This panel closes the left side of a cat toy car. Datum: the car's middle plane at the body joint; x rearward, y up, z outward, in mm.

- Both body halves leave a round-ended opening: centres x ±14.2, radius 12.9, outer face z 19.2. The upper half, fitted last, has a groove of radius 14.4 behind it, up to z 17.1. The lower half has a lengthwise rib behind it, x -14 to 22 and up to y -8.8, whose outer face at about z 15.9 stops the panel.
- The gear case's outer face lies at z 14.3, with bosses up to z 16.4. Its 5 mm bearing nose comes through at (17.5, -4) up to z 19. The wheel turns outside, with a 9.3 opening in its inner face at z 21.1, and in the middle of that a 5.2 boss that reaches in to z 19.9. Hair must not reach the axle.
- A circuit board, y -1.4 to -0.4, ends at z 16.6, with its rear corner at x -4.7, and needs support there; a tab at x -22.4 to -11.6 reaches z 17.7.
- A USB-C socket, 8.94 x 3.26, is centred at (-17, 1.23), with its mouth at z 18.8.
- A soft flap, 18 x 12.4, centred at (-14.6, 0), covers it. Its neck passes inward at x -10.4 to -6.3.

No screws may show. 200,000 a year.

The upper half goes on last, so it can do the fastening. The panel slides in from the side, and a flange on its upper half only, 13.9 mm in radius, is trapped when the roof's groove comes down over it. No screw is needed.

Injection-moulded ABS suits a visible cover with this much detail. The plate is 2.5 mm thick. The flap lies in a recess that leaves a 1.2 mm web, and the web has openings for socket, board tab and neck. A slot behind the plate holds the board's rear corner.

Just beyond the bearing nose's end, a collar of 8 mm outside and 6 mm inside stands round the wheel's boss. It reaches z = 22.4, so it enters the wheel's opening by 1.3 mm with about 0.6 mm of air around it. Hair has to pass out over the collar's end and back in along the boss, four corners in all, to reach the axle.

Slanted grooves, 0.25 mm deep, decorate the free surface. They stop short of the edges and are formed by ridges in the cavity.

CAD program (CadQuery, mm):

```python
"""Left panel."""

from math import cos, radians, sin, sqrt, tan
import cadquery as cq

SEAM, SEAM_GAP = 22, 0.1  # the level joint of the shells, at the body's widest line
FLANK = 19.2  # half the width over the side panels
PANEL_X, PANEL_R = 14.2, 12.8  # centres and radius of a panel's round ends
DRAFT = 1
FIT = 0.1  # play between mouldings that nest
PANEL_T, SKIRT_T, LEAD_IN = 2.5, 1.5, 0.5
FLANGE_IN = 16
FLANGE_OUT = 17
FLANGE_R = 13.9
HATCH_W, HATCH_DEPTH, HATCH_PITCH, HATCH_SLANT, HATCH_MARGIN = 0.45, 0.25, 1.54, 60, 1.4
COLLAR_D, COLLAR_BORE, COLLAR_END = 8, 6, 22.4  # keeps hair off the axle
FLAP_X = -14.6
FLAP_L = 18
FLAP_H = 12.4
RECESS_FLOOR, PANEL_IN = 17.9, FLANK - PANEL_T
FLAP_HINGE, FLAP_NECK_R = -10.5, 5.5  # the flap's front is bent back here, clear of a charging plug 12.5 wide
AXLE_X, WHEEL_R = 17.5, 18
COVER_OUT = 14.3
JOURNAL_D = 5
BOARD_Z, BOARD_T = 20.6, 1
BOARD_TOP = BOARD_Z + BOARD_T
BOARD_REAR, BOARD_HALF = -4.7, 16.6
USB_AT = (-17, -15.4)
USB_W = 8.94
USB_H = 3.26
TAB_W = 10.8


def turned(*points):
    """A round solid about Z from its outline of (radius, z) points."""
    return cq.Workplane("XZ").polyline(points).close().revolve(360, (0, 0, 0), (0, 1, 0))


def post(d, tip, root, draft=DRAFT):
    """A round boss of diameter d at its tip, which thickens toward its root."""
    return turned((0, tip), (d / 2, tip), (d / 2 + abs(root - tip) * tan(radians(draft)), root), (0, root))


def bore(d, mouth, floor, lead=0.3):
    """A hole with a lead-in chamfer at its mouth."""
    return turned((0, mouth), (d / 2 + lead, mouth), (d / 2, mouth + lead), (d / 2, floor), (0, floor))


def polar(radius, angle):
    return radius * cos(radians(angle)), radius * sin(radians(angle))


def outline(z, r):
    """The panel's outline at height z, with round ends of radius r."""
    return cq.Workplane("XY", origin=(0, 0, z)).slot2D(2 * (PANEL_X + r), 2 * r)


def hatching():
    """The slanted grooves of a panel, which stop short of its edge, the collar, and the flap."""
    field = (
        outline(0, PANEL_R - HATCH_MARGIN)
        .extrude(1)
        .cut(cq.Workplane("XY").center(AXLE_X, WHEEL_R - SEAM).circle(COLLAR_D / 2 + HATCH_MARGIN).extrude(1))
        .cut(
            cq.Workplane("XY")
            .center(FLAP_X, 0)
            .slot2D(FLAP_L + 2 * HATCH_MARGIN, FLAP_H + 2 * HATCH_MARGIN)
            .extrude(1)
        )
        .faces("<Z")
        .val()
    )
    way, step = cq.Vector(*polar(PANEL_R + 3, -HATCH_SLANT)), HATCH_PITCH / sin(radians(HATCH_SLANT))
    middles = [cq.Vector(k * step - 0.5, 0) for k in range(-16, 17)]
    lines = [cq.Edge.makeLine(middle - way, middle + way) for middle in middles]
    runs = [run for line in lines for run in line.intersect(field).Edges() if run.Length() > 1]
    grooves = cq.Workplane("XY", origin=(0, 0, FLANK))
    for run in runs:
        middle = run.Center()
        grooves = grooves.moveTo(middle.x, middle.y).slot2D(run.Length() + HATCH_W, HATCH_W, -HATCH_SLANT)
    return grooves.extrude(-HATCH_DEPTH)


def panel_blank(board_end):
    """The left panel without the flap's recess and the openings in it. Z points outward, and the origin lies in the car's middle.

    It is pushed into the lower shell from the side; the upper shell then comes down over its flange and locks it.
    """
    upper_half = cq.Workplane("XY").box(80, 40, 60, centered=(True, False, True)).translate((0, 2 * SEAM_GAP, 0))
    flange = (
        outline(FLANGE_IN, FLANGE_R)
        .extrude(FLANGE_OUT - FLANGE_IN, taper=DRAFT)
        .faces(">Z")
        .edges()
        .chamfer(LEAD_IN)
        .intersect(upper_half)
    )
    rim = outline(FLANGE_IN + LEAD_IN, PANEL_R).extrude(FLANK - FLANGE_IN - LEAD_IN, taper=DRAFT)
    lead_r = PANEL_R - LEAD_IN * tan(radians(40))
    lead = (
        outline(FLANGE_IN, lead_r)
        .workplane(offset=LEAD_IN)
        .slot2D(2 * (PANEL_X + PANEL_R), 2 * PANEL_R)
        .loft()
    )
    hollow = outline(FLANGE_IN, PANEL_R - SKIRT_T).extrude(PANEL_IN - FLANGE_IN, taper=3)
    panel = flange.union(rim).union(lead).cut(hollow).cut(hatching())

    # seat for the gear cover's journal, and the hair collar
    axle = (AXLE_X, WHEEL_R - SEAM, 0)
    panel = (
        panel.union(post(COLLAR_D - 0.4, COVER_OUT + FIT / 2, PANEL_IN).translate(axle))
        .union(post(COLLAR_D, COLLAR_END, FLANK).translate(axle))
        .cut(bore(JOURNAL_D + 2 * FIT, COVER_OUT + FIT / 2, FLANK).translate(axle))
        .cut(post(COLLAR_BORE, FLANK, COLLAR_END).translate(axle))
    )

    # slot for the main board's rear corner
    corner = cq.Workplane("XY", origin=(board_end - 0.9, BOARD_Z + BOARD_T / 2 - SEAM, PANEL_IN))
    depth = PANEL_IN - (BOARD_HALF - 1.2)
    narrowing = 2 * depth * tan(radians(DRAFT))
    holder = (
        corner.rect(1.8, BOARD_T + 2.6)
        .workplane(offset=-depth)
        .rect(1.8 - narrowing, BOARD_T + 2.6 - narrowing)
        .loft()
    )
    corner = cq.Workplane("XY", origin=(board_end - 0.9, BOARD_Z + BOARD_T / 2 - SEAM, PANEL_IN))
    widening = 2 * 1.5 * tan(radians(12))
    slot = (
        corner.rect(3, BOARD_T + 2 * FIT)
        .workplane(offset=-1.5)
        .rect(3 + widening, BOARD_T + 2 * FIT + widening)
        .loft()
    )
    return panel.union(holder).cut(slot)


def flap_neck(height):
    """The flap's neck behind its hinge, and the window that it fills."""
    x, hinge = FLAP_X + (FLAP_L - FLAP_H) / 2, FLAP_HINGE + FIT
    y = sqrt(FLAP_NECK_R**2 - (hinge - x) ** 2)
    return (
        cq.Workplane("XY", origin=(0, 0, PANEL_IN))
        .moveTo(hinge, -y)
        .threePointArc((x + FLAP_NECK_R, 0), (hinge, y))
        .close()
        .extrude(height)
        .edges("|Z")
        .fillet(0.5)
    )


# the flap's recess
recess_l, recess_h = FLAP_L + 2 * FIT, FLAP_H + 2 * FIT
recess_draft = 2 * (FLANK - RECESS_FLOOR) * tan(radians(DRAFT))
recess = (
    cq.Workplane("XY", origin=(FLAP_X, 0, RECESS_FLOOR))
    .slot2D(recess_l, recess_h)
    .workplane(offset=FLANK - RECESS_FLOOR)
    .slot2D(recess_l + recess_draft, recess_h + recess_draft)
    .loft()
)

# openings for the socket, the board's tab and the flap's neck
web = RECESS_FLOOR - PANEL_IN
socket = (
    cq.Workplane("XY", origin=(USB_AT[0], BOARD_TOP + USB_H / 2 - SEAM, PANEL_IN))
    .rect(USB_W + 5 * FIT, USB_H + 5 * FIT)
    .extrude(web)
    .edges("|Z")
    .fillet(1.3)
)
tab = (
    cq.Workplane("XY", origin=(USB_AT[0], BOARD_Z + BOARD_T / 2 - SEAM + 0.3, PANEL_IN))
    .rect(TAB_W + 6 * FIT, BOARD_T + 1.1)
    .extrude(web)
    .edges("|Z")
    .fillet(0.3)
)

result = panel_blank(BOARD_REAR).cut(recess).cut(socket).cut(tab).cut(flap_neck(web))
```
